- Carries one wheel's axle under the floor of a service robot, so that the gearmotor bears no wheel load.
- Datum: the axle's centre line; lengths run from the motor end toward the wheel.
- Floor: flat underside 34 above the axle. Four M5 screws come down through it, at 10 and 51 along, 10 to either side.
- Axle: two 12 x 28 x 8 bearings at 31 to 39 and 49 to 57. Its 16 mm collar runs on to the wheel.
- Motor flange: 66 across, with a 28 mm spigot 30.7 long that keeps the bearings in. Four M4 screws on a 56 circle, at 45 degrees to the vertical, reach 8 deep.
- Room: the wheel's hub starts at 68; the ground lies 76 below the axle.
- Load: up to 400 N upward at the wheel's middle, 99 along.
- Dry indoor use; 80 a year.

The wheel hangs outside both bearings, so they see more than its load: the outer one takes 400 x 64 / 18 = 1,420 N and the inner one 1,020 N. Both seats must stay in line. I therefore mill the block from 6061-T6 plate and bore it 28 from the motor end in one pass.

At the wheel end a lip 3 thick, bored 24, stops the outer bearing's ring and lets the 16 collar through. The motor's spigot enters the same bore, which centres the motor on the axle.

The block is 62 high, 56 wide and 60 long. That leaves 14 of metal beside and below the bore. Above it there are 20, enough for M5 threads 14 deep that end short of the bore. The flange's M4 threads are 12 deep for screws that reach 8. The wheel end stays 8 clear of the hub, and the underside 48 above the ground.

CAD program (OpenSCAD, mm):

```openscad
// Bearing block.
//
// z is the axle's centre line, from the motor end at 0 toward the wheel; x points up to the floor.
// So UP below means toward the wheel, and RIGHT means down from the floor.

$fn = 96;
eps = 0.01;

// Rotations that point z along each way
UP = [0, 0, 0];
RIGHT = [0, -90, 0];

PITCH = [[4, 0.7], [5, 0.8]];
WHEEL_D = 152;
AXLE_Z = WHEEL_D / 2;
BLOCK_L = 60;
BLOCK_W = 56;
BLOCK_BELOW = 28;
BLOCK_LIP = 3;
LIP_BORE = 24;
BLOCK_BOLTS = [for (z = [10, 51], y = [-10, 10]) [z, y]];
BLOCK_TAP = 14;
BEARING_D = 28;
FLANGE_PCD = 56;
FLANGE_TAP = 12;
FLOOR_Z = 110;

top = FLOOR_Z - AXLE_Z;
lead = 0.5;

function ring(pcd, count, start = 0, z = 0) =
    [for (k = [0 : count - 1])
        let (a = start + 360 * k / count)
        [pcd / 2 * cos(a), pcd / 2 * sin(a), z]];

module holes(points, way, d, depth) {
    for (p = points)
        translate(p)
            rotate(way)
                translate([0, 0, -eps])
                    cylinder(d = d, h = depth + eps);
}

// Blind threads, with the tap drill's hole going on for three pitches.
module tapped(points, way, d, depth) {
    pitch = lookup(d, PITCH);
    holes(points, way, d, depth);
    holes(points, way, d - pitch, depth + 3 * pitch);
}

// Bearing seat with a lead-in at the motor end and a lip at the wheel end
module bore() {
    rotate_extrude()
        polygon([
            [0, -eps],
            [BEARING_D / 2 + lead, -eps],
            [BEARING_D / 2 + lead, 0],
            [BEARING_D / 2, lead],
            [BEARING_D / 2, BLOCK_L - BLOCK_LIP],
            [LIP_BORE / 2, BLOCK_L - BLOCK_LIP],
            [LIP_BORE / 2, BLOCK_L + eps],
            [0, BLOCK_L + eps]
        ]);
}

difference() {
    translate([-BLOCK_BELOW, -BLOCK_W / 2, 0])
        cube([BLOCK_BELOW + top, BLOCK_W, BLOCK_L]);
    bore();
    tapped(ring(FLANGE_PCD, 4, 45), UP, 4, FLANGE_TAP);
    tapped([for (b = BLOCK_BOLTS) [top, b[1], b[0]]], RIGHT, 5, BLOCK_TAP);
}
```
